A vertical lead screw lifts the arm of a small robot. One of these parts holds its lower end and an identical one its upper end. The datum is the screw's axis at the part's underside.

- It stands off a spine whose face is 25.5 mm in front of the axis. Two M4 screws come through the spine, 20 mm apart.
- Below, two flanged bearings (6 × 19 × 6, flange 22 × 1.5) sit back to back with a 4 mm spacer between their inner rings. Above, there is one such bearing.
- The lower one takes the screw's thrust: 100 N in work and 250 N at peak, up or down.
- A rubber buffer with an M4 stud goes at x 15.5, y −6.5, on top below and underneath above.
- The upper one carries a sensor underneath: two M3 at x −16, y −14.5 and 2.5.
- Sheet covers lie 24.5 mm behind the axis and need two M3 threads 28 mm apart.
- 200 a year.

One shape for both ends saves a set-up, so every block carries all the holes. It is a 6061 plate, 44 × 50 × 16 mm.

The thickness comes from the lower pair: 6 + 4 + 6 = 16 mm. The bearing bore goes straight through at 18.98 mm for a light press, so both bearings are in line from one set-up. Recesses 1.5 mm deep at both faces sink the flanges flush. They are 23.5 mm wide, so the bore alone centres the bearing and the flange only takes thrust.

The peak thrust pries the block off the spine with 250 × 25.5 = 6.4 N m. The two M4 screws sit at half height, 8 mm from the edge it tips about, so each takes about 400 N. Their threads are 9.5 mm deep. The buffer's hole keeps 3 mm of metal to the flange recess. The rear edge has M3 threads 6 mm deep for the covers.

CAD program (FreeCAD, mm):

```python
"""Screw block. Holds the two fixed bearings below, and the steadying one above, in one through bore; their flanges locate them."""

import FreeCAD as App
import Part
from FreeCAD import Vector

# outward normals of the sides
TOP = Vector(0, 0, 1)
BOTTOM = Vector(0, 0, -1)
FRONT = Vector(0, -1, 0)
BACK = Vector(0, 1, 0)
PITCH = {2: 0.4, 2.5: 0.45, 3: 0.5, 4: 0.7, 5: 0.8, 6: 1}  # ISO coarse threads
SHEET = 1.5  # thickness of the covers
LEAD_IN = 0.4  # chamfer of the bearing seats
TIGHT = 0.02
SENSOR_HOLES = 17
COLUMN_Y = 213
COLUMN_D = 85
SPINE_D = 32
SPINE_Y = COLUMN_Y + SHEET
SPINE_BACK = SPINE_Y + SPINE_D
LIFT_SCREW_Y = 272
BLOCK_W = 44
BLOCK_T = 16
BLOCK_SCREWS = 20
COVER_SCREWS = 28
BLOCK_Y = (SPINE_BACK - LIFT_SCREW_Y, COLUMN_Y + COLUMN_D - SHEET - LIFT_SCREW_Y)
BUFFER_AT = (15.5, -6.5)
LIFT_SENSOR_AT = (-16, -6)
BEARING_626, BEARING_FLANGE = (6, 19, 6), (22, 1.5)  # F626


def pair(pitch):
    return (-pitch / 2, pitch / 2)


def tapped(m, depth, point, side):
    """A blind thread, with the tap drill three pitches deeper."""
    thread = Part.makeCylinder(m / 2, depth, point, -side)
    drill = Part.makeCylinder((m - PITCH[m]) / 2, depth + 3 * PITCH[m], point, -side)
    return thread.fuse(drill)


def circles(part, radius, z):
    """The round edges of that radius at that height."""
    return [e for e in part.Edges if isinstance(e.Curve, Part.Circle)
            and abs(e.Curve.Radius - radius) < 1e-4 and abs(e.Curve.Center.z - z) < 1e-4]


def spine_block(thickness, back):
    """A plate that stands off the spine round the lift's screw. Origin: on the screw's axis, at its underside."""
    block = Part.makeBox(BLOCK_W, back - BLOCK_Y[0], thickness, Vector(-BLOCK_W / 2, BLOCK_Y[0], 0))
    block = block.makeFillet(2, [e for e in block.Edges if e.BoundBox.ZLength > thickness / 2])
    for x in pair(BLOCK_SCREWS):
        block = block.cut(tapped(4, 9.5, Vector(x, BLOCK_Y[0], thickness / 2), FRONT))
    return block


outer, (flange, deep) = BEARING_626[1] - TIGHT, BEARING_FLANGE
block = spine_block(BLOCK_T, BLOCK_Y[1])
block = block.cut(Part.makeCylinder(outer / 2, BLOCK_T + 2, Vector(0, 0, -1)))
for side, z in ((TOP, BLOCK_T), (BOTTOM, 0)):
    block = block.cut(Part.makeCylinder(flange / 2 + 0.75, deep, Vector(0, 0, z), -side))
block = block.makeChamfer(LEAD_IN, circles(block, outer / 2, deep) + circles(block, outer / 2, BLOCK_T - deep))
block = block.cut(Part.makeCylinder(4 / 2, BLOCK_T + 2, Vector(*BUFFER_AT, -1)))
for y in pair(SENSOR_HOLES):
    block = block.cut(tapped(3, 4, Vector(LIFT_SENSOR_AT[0], LIFT_SENSOR_AT[1] + y, 0), BOTTOM))
for x in pair(COVER_SCREWS):
    block = block.cut(tapped(3, 6, Vector(x, BLOCK_Y[1], BLOCK_T / 2), BACK))

result = block
Part.show(result)
```
